We need a guard for the joint between a still collar and a cap turning at 3,500 rpm, to keep chips and coolant from the bearing behind. It belongs to the collar and must not touch the cap.

Measure from the collar's front face, forward positive. The collar has a recess 114.42 ±0.015 mm across and 2 mm deep. In its middle stands a 105 mm nose that runs on to +5. The cap is 108.5 mm outside and 105.8 mm inside, its rear edge is at +0.5, and its outside stays cylindrical to +7.7. The collar is ground to match one chuck, so damage here shouldn't scrap it. There are no loads beyond splash and chips. Quantity: 400 a year.

A separate ring can be replaced after a knock while the matched collar stays in use. It sits in coolant with a bare surface, so it is stainless 303, turned on the end of a tube, parted off and faced in soft jaws.

The outside is 114.5 ±0.015 mm, which gives 0.05 to 0.11 mm of press in the recess and needs no screws. A web 2 mm thick fills the recess and clears the nose by 0.3 mm a side.

From there a lip runs 2.3 mm forward with a 109.5 mm bore. It covers the first 1.8 mm of the cap with 0.5 mm of air all round, and the web's face also stands 0.5 mm from the cap's edge. Splash has to turn inward round that edge before it reaches the nose. The lip's outer front edge has a 1.2 mm chamfer.

The part in build123d (millimetres):

```python
"""Labyrinth ring.

Its rear face is at z = 0, 2 mm behind the collar's front face, and its lip points to +Z. Names that start
with X_ are stations along the chuck's axis, where the collar's front face is at 104.
"""

from build123d import *

BREAK = 0.3  # small edges
EDGE = 0.5  # edges and lead-ins of fits
X_COLLAR_END = 104
LIP_D, LIP_BORE_D, X_LIP_END, LIP_EDGE = 114.5, 109.5, 106.3, 1.2
COLLAR_NOSE_D = 105  # seats the front bearing over its whole width, inside the cap's skirt
LIP_HOLE_D = COLLAR_NOSE_D + 0.6
X_LIP = 102


def half_section(origin, *corners):
    """Points (radius, z) from corners (diameter, station, chamfer), which run forward along the outside and back through the bore."""
    places = [Vector(corner[0] / 2, corner[1] - origin) for corner in corners]
    points = []
    for before, here, after, corner in zip(places[-1:] + places, places, places[1:] + places[:1], corners):
        cut = [here + (other - here).normalized() * corner[2] for other in (before, after)] if len(corner) > 2 else [here]
        points += [(point.X, point.Y) for point in cut]
    return points


LIP_SECTION = half_section(
    X_LIP,
    (LIP_D, X_LIP, EDGE), (LIP_D, X_LIP_END, LIP_EDGE), (LIP_BORE_D, X_LIP_END, BREAK), (LIP_BORE_D, X_COLLAR_END),
    (LIP_HOLE_D, X_COLLAR_END, BREAK), (LIP_HOLE_D, X_LIP, BREAK))


def outline(points):
    """A half section, to be revolved about Z."""
    with BuildSketch(Plane.XZ) as sketch:
        Polygon(*points, align=None)
    return sketch.sketch


with BuildPart() as ring:
    revolve(outline(LIP_SECTION), Axis.Z)

result = ring.part
```
